- Keeps a 10 mm H10 passage open through an air gripper, for a pusher or blow-off. It stands still while piston and cam slide along it.
- Heights are from the gripper's base.
- Adapter spigot: reaches up to 3.0.
- Cap: 14 mm bore from 6.05 to 10.35, with a ramped mouth in its top 1.1; above that a recess 16.5 across, up to 11.55, where the piston lands. The joint must be airtight and come apart for service.
- Piston: 11.6 mm bore; its O-ring, 11.5 × 1.5, runs on the tube between heights 13 and 20.2, and is slid on from the top.
- Cam bore: 11.8.
- Finger face: 64.
- Outside pressure 0.6 MPa; moist air possible.
- 1,200 a year.

With a 10 mm hole inside and an 11.5 mm seal outside, the wall can only be 0.75 mm. At 0.6 MPa that sees 0.6 × 5.75 / 0.75 = 4.6 MPa, so strength is no issue; making it straight is. The bar is drilled and reamed while still thick, then turned thin against the tailstock, ground and polished for the sliding seal. Stainless 304 needs no coating there.

The tube runs from 3.35, just above the spigot, to 64, level with the fingers' seat. Its foot is 13.9 mm across. A 16 mm collar, 1 mm thick, rests in the cap's recess below the piston's landing face, and a circlip groove in the foot holds the tube from below. Air pushes the collar down with only about 30 N.

A static O-ring sits in the foot, between heights 7.25 and 9.25. On its way in it meets only the cap's ramp, and it seals in the plain 14 mm bore below. The top end has a 20° ramp for the piston's O-ring.

The model, in build123d:

```python
"""Tube. Fixed centre tube, with a ramp for the piston's O-ring at its top; z = 0 is its foot, 3.35 above the gripper's base."""

from math import radians, tan
from build123d import *

EDGE = 0.3  # broken edges
SEAL_LEAD = 20  # degrees, where a seal slides on
PILOT_PLAY = 0.1  # on diameter, before the cap is anodised
CORD_W = 2
GASKET_DEPTH = 1.2
BODY_H = 37
RING_Z = 3.8
RING_T = 1.75
GUIDE_H = 18
CAP_H = 6
TUBE_D, TUBE_BORE, TUBE_RISE = 11.5, 10, 9  # through hole 10 H10
TUBE_EDGE = 0.15  # inside the top end
TUBE_SEAT_D, COLLAR_D, COLLAR_T = 14, 16, 1
TUBE_FOOT_D = TUBE_SEAT_D - PILOT_PLAY
COLLAR_RECESS_L = 1.2
TUBE_GASKET_Z = 3.9
CLIP_GROOVE_D = 13.4
CLIP_GROOVE_W = 1.1
CLIP_MARGIN = 1.5
CLIP_RECESS_L = 0.5
CLIP_PLAY = 0.1  # between the cap and the clip's groove
CAP_Z = RING_Z + RING_T
PISTON_Z = CAP_Z + CAP_H
TOP_Z = BODY_H + GUIDE_H
CLIP_TOP_Z = CAP_Z + CLIP_RECESS_L - CLIP_PLAY
TUBE_Z = CLIP_TOP_Z - CLIP_GROOVE_W - CLIP_MARGIN
TUBE_L = TOP_Z + TUBE_RISE - TUBE_Z
COLLAR_Z = PISTON_Z - COLLAR_RECESS_L - TUBE_Z  # on the tube
CORNER = (Align.MIN, Align.MIN)


def seal_ramp(rise, angle=SEAL_LEAD):
    """Length of a seal's lead-in."""
    return rise / tan(radians(angle))


def rims(part, *places):
    """The circular edges round the centre line at these (diameter, height) places."""
    circles = part.edges().filter_by(GeomType.CIRCLE)
    return [edge for edge in circles for d, z in places if abs(edge.radius - d / 2) < 1e-3 and (edge.arc_center - Vector(0, 0, z)).length < 1e-3]


def groove(inner_d, outer_d, z, width):
    """Section of a turned groove."""
    with BuildSketch(Plane.XZ) as section:
        with Locations((inner_d / 2, z)):
            Rectangle((outer_d - inner_d) / 2, width, align=CORNER)
    return section.sketch


with BuildPart() as tube:
    with BuildSketch(Plane.XZ):
        Polygon((TUBE_BORE / 2, 0), (TUBE_FOOT_D / 2, 0), (TUBE_FOOT_D / 2, COLLAR_Z), (COLLAR_D / 2, COLLAR_Z),
                (COLLAR_D / 2, COLLAR_Z + COLLAR_T), (TUBE_D / 2, COLLAR_Z + COLLAR_T), (TUBE_D / 2, TUBE_L - seal_ramp(EDGE)),
                (TUBE_D / 2 - EDGE, TUBE_L), (TUBE_BORE / 2, TUBE_L), align=None)
    revolve(axis=Axis.Z)
    chamfer(rims(tube, (TUBE_FOOT_D, 0), (TUBE_BORE, 0)), EDGE)
    chamfer(rims(tube, (TUBE_BORE, TUBE_L)), TUBE_EDGE)
    # The gasket sits on the foot, behind the clip's groove: going in it meets only the cap's ramp, then it seals in the plain bore below
    revolve(groove(CLIP_GROOVE_D, TUBE_SEAT_D, CLIP_MARGIN, CLIP_GROOVE_W), Axis.Z, mode=Mode.SUBTRACT)
    revolve(groove(TUBE_SEAT_D - 2 * GASKET_DEPTH, TUBE_SEAT_D, TUBE_GASKET_Z, CORD_W), Axis.Z, mode=Mode.SUBTRACT)

result = tube.part
```
